Design the spring that returns a robot cleaner's front bumper after each touch. It should push with at least 1.5 N when the bumper is out, and with no more than 4 N when it is 4 mm in.

Measure from the robot's centre axis, floor z = 0, front −y. The chassis has an upright wall of 153.9 mm outer radius; from x = −13 to 13 it is cut down to z = 41. Behind that notch stand two posts at x = ±5, y = −146.5, with tops at z = 44 and pilots for 2.2 mm screws. The bumper's inner face has 161.4 mm radius at z = 36, leans inward by 3° toward the top, and moves straight back. Between z = 30 and 44 the space is free out to x = ±70, and above the posts up to z = 50.

It works in damp household air, many times in every run. We need 100,000 a year.

Only 7.5 mm lies between wall and bumper, and 3.5 mm when it is pushed in, so a coil spring has no room. A flat strip with two wings does, and pushes evenly on both sides.

I stamp it from 0.25 mm stainless spring steel 301, which needs no plating. Each wing is 10 mm high and 32 mm long to its bend, which bears on the bumper 33 mm from the edge of the tab. With a clamped root 3EI / L³ would give 0.21 N/mm, or 0.42 N/mm for the pair. But the tab holds the flat middle only along its top, and the round wall falls away behind it, so the middle bends too. I reckon that this takes off 15 to 30% and leaves 0.29 to 0.36 N/mm; the first parts must show the true rate. The wings are shown as fitted, 2.6° forward; formed a further 5.5 mm forward, they start at 1.6 to 2.0 N and end at 2.8 to 3.4 N. The root then sees up to 1.7 N × 33 mm on a 10 × 0.25 mm section, about 540 MPa, which hard 301 takes if nothing notches it. The two inner corners between tab and wings lie right at this root, and if they were sharp, cracks would start there: each has a radius of 0.8 mm, over three times the strip's thickness. A radius of 1 mm would leave no flat below the tab's bend.

A further 5 mm at the end of each wing turns back by 30°, so that a smooth bend slides on the bumper and not the cut end. As the bumper's face leans, the upper edge of the bend touches first; the strip is therefore stamped with its burr toward the wall. An 18 mm wide tab rises through the notch and lies on both posts, with two 2.4 mm holes; two screws keep it from turning.

The model, in CadQuery:

```python
"""Leaf spring. Pushes the bumper out."""

from math import cos, radians, sin, tan
import cadquery as cq

SMALL = 2.2  # tapping screws
CLEAR = {SMALL: 2.4}
SIDES = (1, -1)
LEAF_T, LEAF_R, LEAF_Z, LEAF_TAB_Z, LEAF_TAB_W = 0.25, 2, (31, 41), 44, 18
LEAF_ROOT, LEAF_WING, LEAF_TIP, LEAF_SET, LEAF_RETURN, LEAF_SCREW = 10, 32, 5, 2.6, 30, (5, -146.5)
LEAF_CORNER = 0.8  # radius between tab and wings; it ends below the tab's bend
FENCE_R = (151.5, 154)


def polar(r, angle):
    return r * cos(radians(angle)), r * sin(radians(angle))


def pair(*points):
    return [(s * x, y) for s in SIDES for x, y in points]


def moved(points, by):
    return [(x + by[0], y + by[1]) for x, y in points]


def bent_strip(workplane, path, thickness, radius):
    """The outline of a strip centred on a path; radius is that inside its bends."""
    path = [cq.Vector(*p) for p in path]
    runs = [(b - a).normalized() for a, b in zip(path, path[1:])]

    def side(offset):
        def shifted(point, run):
            return point.x - run.y * offset, point.y + run.x * offset

        points = [shifted(path[0], runs[0])]
        for corner, before, after in zip(path[1:-1], runs, runs[1:]):
            reach = (radius + thickness / 2) * tan(before.getAngle(after) / 2)
            points += [shifted(corner - before * reach, before), shifted(corner + after * reach, after)]
        return points + [shifted(path[-1], runs[-1])]

    left, right = side(thickness / 2), side(-thickness / 2)
    strip = workplane.moveTo(*right[0])
    for points in (left, right[::-1]):
        strip = strip.lineTo(*points[0]).lineTo(*points[1])
        for bend_end, run_end in zip(points[2::2], points[3::2]):
            strip = strip.tangentArcPoint(bend_end, relative=False).lineTo(*run_end)
    return strip.close()


def leaf_path():
    root = (LEAF_ROOT, -FENCE_R[1] - LEAF_T / 2 + 0.1)
    knee = moved([polar(LEAF_WING, -LEAF_SET)], root)[0]
    half = [root, knee, moved([polar(LEAF_TIP, LEAF_RETURN - LEAF_SET)], knee)[0]]
    return [(-x, y) for x, y in half[::-1]] + half


y, z = leaf_path()[3][1], LEAF_TAB_Z + LEAF_T / 2
wings = bent_strip(
    cq.Workplane("XY", origin=(0, 0, LEAF_Z[0])), leaf_path(), LEAF_T, LEAF_R
).extrude(LEAF_Z[1] - LEAF_Z[0])
tab = bent_strip(
    cq.Workplane("YZ", origin=(-LEAF_TAB_W / 2, 0, 0)),
    [(y, LEAF_Z[0]), (y, z), (LEAF_SCREW[1] + 3.5, z)],
    LEAF_T,
    LEAF_R,
).extrude(LEAF_TAB_W)
holes = (
    cq.Workplane("XY", origin=(0, 0, LEAF_TAB_Z - 1))
    .pushPoints(pair(LEAF_SCREW))
    .circle(CLEAR[SMALL] / 2)
    .extrude(2)
)
part = wings.union(tab).cut(holes)
# The inner corners lie at the wings' roots, where a sharp one would crack
part = part.edges("|Y").edges("<Z").fillet(LEAF_CORNER)

result = part
```
